A spring balancer pulls on a robot's lower arm through this pin. Measure everything from the inner face of the inner ear, outward.

- The arm has two ears with 50 mm bores, from 0 to 30 mm and from 84 to 114 mm.
- Between them sits the balancer's eye, with a bearing of 50 mm bore from 37 to 77 mm.
- A drive's fixed housing stands 5 mm beyond the outer ear, so the pin goes in and comes out from the inner side only.
- An M10 set screw reaches the pin radially at 99 mm.
- The pull rises to 16.5 kN, and its direction rocks as the arm swings.
- The pin must come out by hand for service, with the spring force jacked off.
- Yearly need: 600.

With the eye midway between ears whose middles are 84 mm apart, 16.5 kN bends the pin by 8.25 kN × 42 mm = 347 N m. On a 50 mm diameter that is 28 MPa, so strength leaves ample room and the bores set the size.

Hand removal decides the fit. The shank is ground to 49.98 mm and slides into both ears and the bearing. A 60 mm head, 8 mm thick, stops it at the inner ear, and an M10 thread in the head takes a handle for drawing it. The shank is 112 mm long and ends 2 mm inside the outer ear, clear of the drive.

A groove 12 mm wide and 46 mm in diameter, centred at 99 mm, receives the set screw. It holds the pin along its axis, and any burr from the screw stays below the sliding surface. The pin is turned and parted from 42CrMo4 bar, then ground and blackened.

CAD program (CadQuery, mm):

```python
"""Balancer pin. z = 0 is the inner face of the inner ear and z points inward, to the head: what the brief measures outward is negative here."""

import cadquery as cq

EDGE_BREAK = 0.8
SNUG = 0.02
PITCH = {3: 0.5, 4: 0.7, 5: 0.8, 6: 1, 8: 1.25, 10: 1.5, 12: 1.75, 16: 2, 20: 2.5}
ROOT_Y = (-150, 215)
FORK_BEARING = (50, 80, 40)
BALANCER_EAR = 101
LOCK_Y = 200
LOCK_GROOVE = 46

END_THREAD, END_THREAD_DEPTH = 10, 22
PIN_JOURNAL, LOCK_Z = FORK_BEARING[0] - SNUG, BALANCER_EAR - LOCK_Y
PIN_START = BALANCER_EAR + 2 - ROOT_Y[1]
HEAD, HEAD_TOP = 60, 8


def make_balancer_pin():
    journal, groove, head = PIN_JOURNAL / 2, LOCK_GROOVE / 2, HEAD / 2
    # (radius, z), with a lead-in on every turned corner that stands out
    profile = [
        (0, PIN_START),
        (journal - EDGE_BREAK, PIN_START),
        (journal, PIN_START + EDGE_BREAK),
        (journal, LOCK_Z - 6 - EDGE_BREAK),
        (journal - EDGE_BREAK, LOCK_Z - 6),
        (groove, LOCK_Z - 6),
        (groove, LOCK_Z + 6),
        (journal - EDGE_BREAK, LOCK_Z + 6),
        (journal, LOCK_Z + 6 + EDGE_BREAK),
        (journal, 0),
        (head - EDGE_BREAK, 0),
        (head, EDGE_BREAK),
        (head, HEAD_TOP - EDGE_BREAK),
        (head - EDGE_BREAK, HEAD_TOP),
        (0, HEAD_TOP),
    ]
    pitch = PITCH[END_THREAD]
    # pushed in and drawn by a handle in its head's thread; a set screw sits in its groove
    return (
        cq.Workplane("XZ")
        .polyline(profile)
        .close()
        .revolve(360, (0, 0), (0, 1))
        # a tap's drill goes three pitches deeper
        .faces(">Z")
        .workplane()
        .hole(END_THREAD - pitch, END_THREAD_DEPTH + 3 * pitch)
        .faces(">Z")
        .workplane()
        .hole(END_THREAD, END_THREAD_DEPTH)
    )


result = make_balancer_pin()
```
